The wheeled base of a hospital robot is hidden by a smooth cover in four quarters. This one is front right. Datum: the floor midway between the drive wheels; x to the robot's left, y rearward.

- Seams: at x 0 it joins the front left quarter for good. At y 0 it meets the rear right one, whose M5 screw comes from behind at x −94, height 262.
- The steel chassis, top at height 31.5, ends in a 5 mm tab, bent up to height 49 with an inner radius of 5. The tab, inner face at x −218, y −93 to −63, takes an M5 screw from outside at height 42.
- It clears a wheel 100 × 40 mm centred at (−168, −142), whose screw head reaches x −198, a drive wheel reaching x −195 (its screw head −203) and height 135, and a deck 264 × 178 mm at height 202.
- A fixed column stands above, underside at height 293, with an oval end of 119 × 91 mm reaching down to 281. The joined front pair must slide off forward.
- Sensors look out below height 50.
- Limits: x −300, y −230.

One is needed.

A double-curved skin with seams and bosses, needed once, is printed in PA12, then filled and painted. The wall, nominally 4 mm, runs from about 3.4 mm in the hollows beside the seams to 5.5 mm round the lobe's corner.

The plan swells into a lobe over the front wheel, 271 mm out and 206 mm forward, and draws in at both seams. Above the wheels it narrows to the column. The rim stays at height 50, over the sensors' view.

Both seams have flanges 6 mm thick and 13 mm wide, with holes for 3 mm dowels that line up the skins. The middle flange gives the bond its area. A boss at the side seam holds an insert for the screw from behind.

A post with a foot reaches down inside the steel tab, so its screw goes in level below the rim. The top ends 0.6 mm under the column. The pair's half-oval mouth leaves 1.5 mm round the column's end and is open to the rear, so the front pair slides off without lifting anything.

CAD program (build123d, mm):

```python
"""Front right cover."""

import math
from functools import cache
from build123d import *

X, Y, Z = Vector(1, 0, 0), Vector(0, 1, 0), Vector(0, 0, 1)
CUT, KEEP = Mode.SUBTRACT, Mode.INTERSECT
LEFT, RIGHT = 1, -1  # the robot's own sides, as the sign of x; it faces -y
FRONT, REAR = -1, 1
CLEAR = {2.2: 2.4, 3: 3.4, 4: 4.5, 5: 5.5, 6: 6.6, 8: 9}  # ISO 273 medium clearance holes
INSERT_LENGTH = {3: 6, 4: 8, 5: 8}
PLAY = 0.3  # between printed pieces, a side
LEAD = 0.5  # lead-in chamfer
WALL, BASE_WALL = 3.5, 4
RIM_Z = 50
COLUMN_Z = 293
BASE = [(RIM_Z, 266, 201, 287, 1), (62, 270, 205, 290, 1), (80, 271, 206, 288, 1), (105, 265, 202, 272, 1), (130, 249, 191, 243, 1), (160, 219, 169, 203, 0.97),
        (200, 178, 138, 154, 0.85), (240, 139, 108, 113, 0.6), (270, 111, 85, 86, 0.3), (COLUMN_Z, 91, 68, 68, 0)]
LOBE = {FRONT: [(0, 0.8), (0.17, 0.84), (0.35, 0.915), (0.54, 0.98), (0.72, 1), (0.87, 0.94), (0.97, 0.8), (1, 0.61), (0.975, 0.41), (0.91, 0.2), (0.86, 0)],
        REAR: [(0, 0.8), (0.17, 0.84), (0.35, 0.925), (0.53, 0.99), (0.69, 1), (0.81, 0.92), (0.9, 0.76), (0.965, 0.57), (0.975, 0.38), (0.92, 0.19), (0.86, 0)]}
BASE_TOP, SEAM_THICK, SEAM_WIDE, SEAM_DOWEL_IN = 12, 6, 13, 7.5
SEAM_DOWEL_Z, DOWEL_HOLE = (155, 230), 3.3
SEAM_SCREW_AT, SEAM_BOSS_D, SEAM_WAY_D = (94, 262), 17, 10.5  # the rear half is screwed to the front half
COVER_GAP, MOUTH_PLAY = 0.6, 1.2  # under and round the column, so that the halves slide off
BASE_MOUTH = (60, 46)
HATCH_GAP = 0.5
PLATE = 5
WHEEL_D = 125
AXLE_Z = WHEEL_D / 2
DROOP = 12
CARRIER_ABOVE = 33
BUSH_LONG = 49
BUMP_THICK = 3
FLOOR_Z = AXLE_Z + CARRIER_ABOVE - BUSH_LONG - DROOP - BUMP_THICK  # top of the chassis
CHASSIS_END = 19
WING_Y = 78
TAB_X = 218
TAB_SCREW_Z = 42
COVER_FOOT, COVER_FOOT_ROUND, COVER_POST_D = (18, 20, 28), 6, 16
OMNI_Y = {FRONT: -142, REAR: 228}
SONAR_X, SONAR_Y, SONAR_Z, REAR_SONAR_Z = 119, -176, 41, 47  # the front pair looks out wholly below the cover's rim
SIDE_SONAR_AT = (262, 140, 72)  # in the flank of each rear lobe, which leads when the robot turns
HOLDER = (54, 24, 14)
SONAR_CAN_D = 16
SONAR_CAN_LONG = 12
SONAR_CANS = 26
REAR_PANEL = (100, 62, 104)
REAR_PANEL_Y = OMNI_Y[REAR] + CHASSIS_END


def spot(point, way, across=None):
    """A place whose z points along way. For a screw: the face that its head bears on, z toward the driver."""
    return Location(Plane(Vector(point), x_dir=across, z_dir=way))


def corners(x, y):
    return [(i * x, j * y) for j in (FRONT, REAR) for i in (LEFT, RIGHT)]


def sunk(places, depth):
    return [p * Pos(0, 0, -depth) for p in places]


def on_back(x, y, z):
    """On an upright face that looks to the rear; x stays x, y points down."""
    return spot((x, y, z), Y, X)


def seam_dowels(end, side):
    """The dowels of one quarter of the base cover: two in the middle seam, two in the side seam."""
    return ([spot((0, end * (valleys(end, z)[0] - SEAM_DOWEL_IN), z), X) for z in SEAM_DOWEL_Z],
            [spot((side * (valleys(end, z)[1] - SEAM_DOWEL_IN), 0, z), Y) for z in SEAM_DOWEL_Z])


def valleys(end, z):
    """How far the middle valley and the side valley of the base cover lie from the axis."""
    _, a, *depths, k = row_at(BASE, z)
    return depths[end == REAR] * (k * LOBE[end][0][1] + 1 - k), a * (k * LOBE[end][-1][0] + 1 - k)


SONARS = [*(spot((s * SONAR_X, SONAR_Y, SONAR_Z), -Y, X) for s in (LEFT, RIGHT)), spot((0, REAR_PANEL_Y, REAR_SONAR_Z), Y, -X),
          *(spot((s * SIDE_SONAR_AT[0], *SIDE_SONAR_AT[1:]), X * s, Y * s) for s in (LEFT, RIGHT))]
COVER_SCREWS = [spot((side * (TAB_X + PLATE), end * WING_Y, TAB_SCREW_Z), X * side) for side, end in corners(1, 1)]
SEAM_SCREWS = [on_back(s * SEAM_SCREW_AT[0], SEAM_THICK, SEAM_SCREW_AT[1]) for s in (LEFT, RIGHT)]


def rounds(places, d, depth, start=0):
    """Cylinders that run down from each place, beginning at start below it."""
    return [Solid.make_cylinder(d / 2, depth).moved(p * Pos(0, 0, -start - depth)) for p in places]


def drill(places, d, depth, start=0, lead=0):
    """Holes in the piece that is being built, with a lead-in chamfer if asked."""
    add(rounds(places, d, depth, start), mode=CUT)
    if lead:
        add([Solid.make_cone(d / 2, d / 2 + lead, lead).moved(p) for p in sunk(places, start + lead)], mode=CUT)


def insert_holes(places, thread, start):
    drill(places, thread + 1, INSERT_LENGTH[thread] + 1.5, start)


def brick(x0, x1, y0, y1, z0, z1):
    return Solid.make_box(abs(x1 - x0), abs(y1 - y0), abs(z1 - z0), Plane((min(x0, x1), min(y0, y1), min(z0, z1))))


def slab(place, wide, high, corner, depth):
    """A block with round corners that rises from a place."""
    with BuildSketch(Plane(place)) as outline:
        RectangleRounded(wide, high, corner)
    return Solid.extrude(outline.sketch.face(), Plane(place).z_dir * depth)


def plug(half_axes, z0, z1, grow=0):
    """An upright block of elliptic section."""
    return Solid.extrude(Face(Wire([Edge.make_ellipse(half_axes[0] + grow, half_axes[1] + grow, Plane.XY.offset(z0))])), Z * (z1 - z0))


def graded(rows, count):
    """Rows at even steps, on curves that pass through the given ones and never overshoot them."""
    steps = [math.dist(a, b) for a, b in zip(rows, rows[1:])]
    rates = [[(v - u) / h for u, v in zip(a, b)] for a, b, h in zip(rows, rows[1:], steps)]
    slopes = [rates[0], *([2 * p * q / (p + q) if p * q > 0 else 0 for p, q in zip(a, b)] for a, b in zip(rates, rates[1:])), rates[-1]]
    out = []
    for i in range(count):
        s, k = i * sum(steps) / (count - 1), 0
        while k < len(steps) - 1 and s > steps[k]:
            s, k = s - steps[k], k + 1
        t, h = s / steps[k], steps[k]
        out.append(tuple((1 + 2 * t) * (1 - t) ** 2 * a + t * (1 - t) ** 2 * h * p + t * t * (3 - 2 * t) * b + t * t * (t - 1) * h * q
                         for a, b, p, q in zip(rows[k], rows[k + 1], slopes[k], slopes[k + 1])))
    return out


def row_at(rows, z):
    """The row at any height."""
    fine = graded(rows, 120)
    a, b = next((pair for pair in zip(fine, fine[1:]) if pair[1][0] >= z), fine[-2:])
    return tuple(u + (v - u) * (z - a[0]) / (b[0] - a[0]) for u, v in zip(a, b))


def inside(rows, wall, low, high, ways):
    """The rows of the room behind a wall, between two heights. ways: which way each size moves."""
    heights = [low, *(r[0] for r in rows if low + 4 < r[0] < high - 4), high]
    return [(z, *(v + way * wall * math.hypot(1, (b - a) / 4) for v, a, b, way in zip(row_at(rows, z)[1:], row_at(rows, z - 2)[1:], row_at(rows, z + 2)[1:], ways))) for z in heights]


def lobe(end, wall=0):
    """A left quarter of the base cover, run a little past both seams; with a wall, the room inside it."""
    rows = inside(BASE, wall, RIM_Z - 1, COLUMN_Z - BASE_TOP, (-1.1, -1.1, -1.1, 0)) if wall else BASE
    turns = [math.pi / 2 * k / (len(LOBE[end]) - 1) for k in range(len(LOBE[end]))]
    sections = []
    for z, a, *depths, k in graded(rows, 20):
        b = depths[end == REAR]
        plan = [(a * (k * u + (1 - k) * math.sin(t)), b * (k * v + (1 - k) * math.cos(t))) for (u, v), t in zip(LOBE[end], turns)]
        plan = [(-plan[1][0], plan[1][1] - 0.06 * k * b), *plan, (plan[-2][0], -plan[-2][1]), (wall - 60, wall - 60)]
        *curve, corner = [Vector(x, end * y, z) for x, y in plan]
        sections.append(Wire([Edge.make_spline(curve, parameters=list(range(len(curve)))), Edge.make_line(curve[-1], corner), Edge.make_line(corner, curve[0])]))
    return Solid.make_loft(sections)


@cache
def base_quarter(end):
    """The left quarter at the front or the rear, with its seam flanges and the post whose foot stands on the chassis. The rear one has a seat for a sonar."""
    (wide, long, high), screw = COVER_FOOT, COVER_SCREWS[0 if end == FRONT else 2]
    x, y = TAB_X - wide / 2, end * WING_Y
    heights = [RIM_Z - 2, *range(RIM_Z + 15, COLUMN_Z, 22)]
    with BuildPart() as room:
        add(lobe(end, BASE_WALL))
        for plane, k, way in ((Plane.YZ, 0, end), (Plane.XZ, 1, LEFT)):
            with BuildSketch(plane):
                with BuildLine():
                    edge = Spline([(way * (valleys(end, z)[k] - SEAM_WIDE), z) for z in heights])
                    Polyline(edge @ 1, (way * 300, heights[-1]), (way * 300, heights[0]), edge @ 0)
                make_face()
            extrude(amount=SEAM_THICK, both=True, mode=CUT)
        add([*rounds([Pos(x, y, COLUMN_Z)], COVER_POST_D, COLUMN_Z), brick(x, 300, y - WALL / 2, y + WALL / 2, FLOOR_Z + high + 2, COLUMN_Z)], mode=CUT)
        add(rounds(SEAM_SCREWS[:1], SEAM_BOSS_D, 200, -100), mode=CUT)
        if end == REAR:
            add(slab(SONARS[3] * Pos(0, 0, 1 - SONAR_CAN_LONG), *HOLDER[:2], 3, 2 * SONAR_CAN_LONG), mode=CUT)
    with BuildPart() as foot:  # round, to clear the tab's bend
        add(slab(on_back(x, y - long / 2, FLOOR_Z + high / 2), wide, high, COVER_FOOT_ROUND, long))
        chamfer(foot.faces().filter_by(Plane.XZ).edges(), 2 * LEAD)
    with BuildPart() as quarter:
        add(lobe(end))
        add(room.part, mode=CUT)
        add(brick(0, 300, 0, end * 300, 0, COLUMN_Z - COVER_GAP), mode=KEEP)
        add(foot.part)
        add(plug(BASE_MOUTH, COLUMN_Z - 1.5 * BASE_TOP, COLUMN_Z + 1, MOUTH_PLAY), mode=CUT)
        insert_holes([screw], 5, PLATE)
        drill(sum(seam_dowels(end, LEFT), []), DOWEL_HOLE, 9, -4.5)
        if end == FRONT:
            insert_holes(SEAM_SCREWS[:1], 5, SEAM_THICK)
        else:
            drill(SEAM_SCREWS[:1], CLEAR[5], SEAM_THICK)
            drill(SEAM_SCREWS[:1], SEAM_WAY_D, 100, -100)
            sonar_bores(SONARS[3] * Pos(0, 0, SONAR_CAN_LONG), 2 * SONAR_CAN_LONG)
            add(brick(-1, REAR_PANEL[0] / 2 + HATCH_GAP, 120, 300, 0, FLOOR_Z + REAR_PANEL[2] + HATCH_GAP), mode=CUT)
    return quarter.part


def sonar_bores(face, depth):
    drill([face * Pos(s * SONAR_CANS / 2, 0) for s in (-1, 1)], SONAR_CAN_D + 2 * PLAY, depth)


left_piece = base_quarter(FRONT)

with BuildPart() as piece:
    add(left_piece)
    mirror(about=Plane.YZ, mode=Mode.REPLACE)

result = piece.part
```
